- Holds a 45 g toy gearbox on a perforated plate. The buyer screws this part down first, then pushes the gearbox in from above and can take it out by hand.
- Datum: plate top, under the gearbox's cross axle; x back, y across, z up, in mm.
- Plate: M3 screws on a 5 mm grid.
- Gearbox body: front face x 9.1, rear face x 25.0. It stands on two runners, outer faces at y ±11.5, undersides at z 2.1.
- Side rails: x 10.5 to 17.5, out to |y| 15.1, top z 12.2.
- Ahead of the body a nose fills |y| up to 7. Behind it a motor cradle has its underside at z 5.7.
- Loads: 42 N on a crank at y 37, in any direction across the axle, when a crank jams and the gearbox's clutch slips (0.22 N m at a throw of 5.3 mm). Flat, that twists the gearbox with 1.55 N m about z.
- It must not seat back to front.
- 30,000 a year.

Clips that had to take the twist as well as hold down would need to be stiff, and then a hand couldn't open them. So the jobs are split. Stops at both ends and curbs beside the runners take everything along the plate. Opposite stops are about 20 mm apart, so the 1.55 N m twist and half of the 42 N push put 78 + 21 = 99 N on the worst one. 

Two clips hook about 0.7 mm over the rails and only hold down. Sloping noses spread them on the way in, and tabs let fingers spread them again. A jam's 42 N on one crank, upward, pulls the nearer clip with about 78 N. In ABS, which yields at about 40 MPa, clips 5.4 mm long would be too weak by half: I estimate that 28 N on the crank brings them near yield, and a jam puts some 60 MPa in their 1.5 mm wall and can tear the gearbox off. So the mount is polycarbonate, which yields at about 60 MPa, and its clips are 6.6 mm long, which brings them down to 60 x 5.4 / 6.6 = 49 MPa. They spread about as easily as the shorter ones, since most of the give is in the wider wall below them. They start 0.5 mm ahead of the rails, because a gusset stands close behind them.

That sum leaves out that the pull also leans a clip outward, where only its 0.7 mm of hook and friction keep it on. So a first mount, screwed to a plate, must still hold 42 N up and down on one crank.

The front stops reach z 8.5. Turned round, the cradle lands on them 2.8 mm high and the clips can't close.

Polycarbonate, like ABS, can be moulded with a 1.8 mm base; openings in it form the hooks' undersides without slides. Slots 3.2 mm wide take M3 screws 30 to 35 mm apart.

The model, in CadQuery:

```python
"""Mount. The user screws it to a plate and clips the case in. Stops and curbs take all that pushes along the plate; the clips only hold down. Here the plate's top is at z 2.3, so every z is 2.3 more than in the brief."""

from math import radians, tan
import cadquery as cq

WALL, RIB = 1.2, 1.0
DRAFT = 0.6
EDGE = 0.7
GAP = 0.1  # between neighbouring mouldings
SIDES = (1, -1)
CASE_FRONT, SEAM, CASE_REAR = 9.1, 17.5, 25.0
CASE_HALF = 14.2
CASE_BOTTOM = 4.4
RUNNER_Y = 11.5  # outer face of the two runners that the case stands on
RAIL_Z = 14.5
BASE_TOP, BASE_THICKNESS, BASE_HALF, BASE_CORNER = 4.1, 1.8, 18.4, 1.5
BASE_BOTTOM = BASE_TOP - BASE_THICKNESS
EAR_X, EAR_WIDTH, EAR_HALF = 21.6, 7.4, 20.3
SLOT_WIDTH, SLOT_IN, SLOT_OUT = 3.2, 15.0, 17.5
CHEEK_FRONT, CHEEK_REAR, CHEEK_TOP, CHEEK_Y, CHEEK_WALL = 9.6, 18.2, 10.2, 15.35, 1.5
GUSSETS, GUSSET_HEIGHT = (12.5, 17.4), 4.6
CLIP_FRONT, CLIP_REAR, CLIP_TOP, CLIP_PLAY = 10.0, 16.6, 16.5, 0.02  # so long, and in polycarbonate, a clip stays below yield in a jam; a gusset stands close behind it
TAB_FRONT, TAB_Y = 13.3, 19.3  # a finger spreads the clip by this
STOP_PLAY, STOP_THICKNESS, STOP_LEAD = 0.05, 1.6, 1.0
STOP_IN, STOP_OUT = 7.3, RUNNER_Y + WALL  # each stop reaches across its runner's end and makes a corner with the curb
FRONT_STOP, REAR_STOP = 10.8, 7.0  # their tops; the cradle lands on the front ones if the case is turned round
CURB_LENGTH, CURB_TOP, SEAT_Y = 1.6, 6.8, 7.0  # the runners stand on four seats, between curbs
BASE_WINDOW, BLADE = (9, 7), 1.8


def drafted_pair(x0, x1, y0, y1, bottom, height):
    """Two drafted blocks, one on each side."""
    return (
        cq.Workplane("XY", origin=(0, 0, bottom))
        .pushPoints([((x0 + x1) / 2, s * (y0 + y1) / 2) for s in SIDES])
        .rect(abs(x1 - x0), y1 - y0)
        .extrude(height, taper=DRAFT)
    )


def clip_windows():
    """Openings in the base through which the mould forms the undersides of the clips' hooks and tabs."""
    hook, tab = RAIL_Z + CLIP_PLAY - BASE_BOTTOM, CLIP_TOP - WALL - BASE_BOTTOM
    tab_root = CHEEK_Y + CHEEK_WALL - 2 * tab * tan(radians(DRAFT))
    hooks = drafted_pair(CLIP_FRONT - GAP, CLIP_REAR + GAP, CHEEK_Y - BLADE, CHEEK_Y, BASE_BOTTOM, hook)
    tabs = drafted_pair(TAB_FRONT - GAP, CLIP_REAR + GAP, tab_root, EAR_HALF, BASE_BOTTOM, tab)
    return hooks.union(tabs)


def mount_posts(x0, x1, y0, y1, top):
    """Two drafted blocks that stand on the base, one on each side."""
    return drafted_pair(x0, x1, y0, y1, BASE_TOP, top - BASE_TOP)


front, rear = CASE_FRONT - STOP_PLAY, CASE_REAR + STOP_PLAY
outer, nib = CHEEK_Y + CHEEK_WALL, CASE_HALF

# Base, with its ears, window and screw slots
base_front = front - STOP_THICKNESS
ears = (
    cq.Workplane("XY", origin=(EAR_X, 0, BASE_BOTTOM))
    .rect(EAR_WIDTH, 2 * EAR_HALF)
    .extrude(BASE_THICKNESS)
    .edges("|Z")
    .fillet(BASE_CORNER)
)
rear_edge = (
    cq.Workplane("XY", origin=(rear, 0, BASE_BOTTOM))
    .rect(2 * STOP_THICKNESS, 2 * STOP_OUT)
    .extrude(BASE_THICKNESS)
)
window = (
    cq.Workplane("XY", origin=(SEAM, 0, BASE_BOTTOM))
    .rect(*BASE_WINDOW)
    .extrude(BASE_THICKNESS)
    .edges("|Z")
    .fillet(BASE_CORNER)
)
slots = (
    cq.Workplane("XY", origin=(EAR_X, 0, BASE_BOTTOM))
    .pushPoints([(0, s * (SLOT_IN + SLOT_OUT) / 2) for s in SIDES])
    .slot2D(SLOT_OUT - SLOT_IN + SLOT_WIDTH, SLOT_WIDTH, 90)
    .extrude(BASE_THICKNESS)
)
mount = (
    cq.Workplane("XY", origin=(base_front, 0, BASE_BOTTOM))
    .box(EAR_X - base_front, 2 * BASE_HALF, BASE_THICKNESS, centered=(False, True, False))
    .edges("|Z and <X")
    .fillet(BASE_CORNER)
    .union(ears)
    .union(rear_edge)
    .cut(window)
    .cut(slots)
)

# Cheeks, each with two gussets and a clip whose sloping nose rides over the case's rail
noses = (
    cq.Workplane("YZ", origin=(CLIP_FRONT, 0, 0))
    .polyline([(nib, RAIL_Z), (CHEEK_Y, CLIP_TOP), (nib, CLIP_TOP)])
    .close()
    .extrude(CLIP_REAR - CLIP_FRONT)
    .mirror("XZ", union=True)
)
mount = (
    mount.union(mount_posts(CHEEK_FRONT, CHEEK_REAR, CHEEK_Y, outer, CHEEK_TOP))
    .union(mount_posts(CLIP_FRONT, CLIP_REAR, nib, outer, CLIP_TOP))
    .union(mount_posts(TAB_FRONT, CLIP_REAR, CHEEK_Y, TAB_Y, CLIP_TOP))
    .cut(noses)
)
for x in GUSSETS:
    gussets = (
        cq.Workplane("YZ", origin=(x, 0, 0))
        .polyline([(outer - WALL / 4, BASE_TOP), (BASE_HALF, BASE_TOP), (outer - WALL / 4, BASE_TOP + GUSSET_HEIGHT)])
        .close()
        .extrude(RIB / 2, both=True)
        .mirror("XZ", union=True)
    )
    mount = mount.union(gussets)
mount = mount.cut(clip_windows())

# At each end of the case: two stops, and a seat and a curb for each runner; stops and curbs lead the case in
seat = CASE_BOTTOM + (rear - CURB_LENGTH - SEAM) * tan(radians(DRAFT))
for x, out, top in ((front, -1, FRONT_STOP), (rear, 1, REAR_STOP)):
    stops = (
        mount_posts(x, x + out * STOP_THICKNESS, STOP_IN, STOP_OUT, top)
        .faces(">Z")
        .edges("<X" if out > 0 else ">X")
        .chamfer(STOP_LEAD)
    )
    ends = x + out * STOP_THICKNESS / 4, x - out * CURB_LENGTH
    mount = (
        mount.union(stops)
        .union(mount_posts(*ends, SEAT_Y, RUNNER_Y + GAP, seat))
        .union(mount_posts(*ends, RUNNER_Y, STOP_OUT, CURB_TOP))
    )
mount = (
    mount.edges("|X")
    .filter(lambda e: abs(e.Center().z - CURB_TOP) < 0.01 and abs(e.Center().y) < RUNNER_Y + GAP)
    .chamfer(EDGE)
)

# The rear stops run out into the ears' edge
ear, end = EAR_X + EAR_WIDTH / 2, rear + STOP_THICKNESS
runouts = (
    cq.Workplane("XY", origin=(0, 0, BASE_BOTTOM))
    .polyline([(ear, STOP_OUT), (end, STOP_OUT - STOP_THICKNESS), (end, STOP_OUT)])
    .close()
    .extrude(REAR_STOP - BASE_BOTTOM)
    .mirror("XZ", union=True)
)
mount = mount.cut(runouts)

result = mount
```
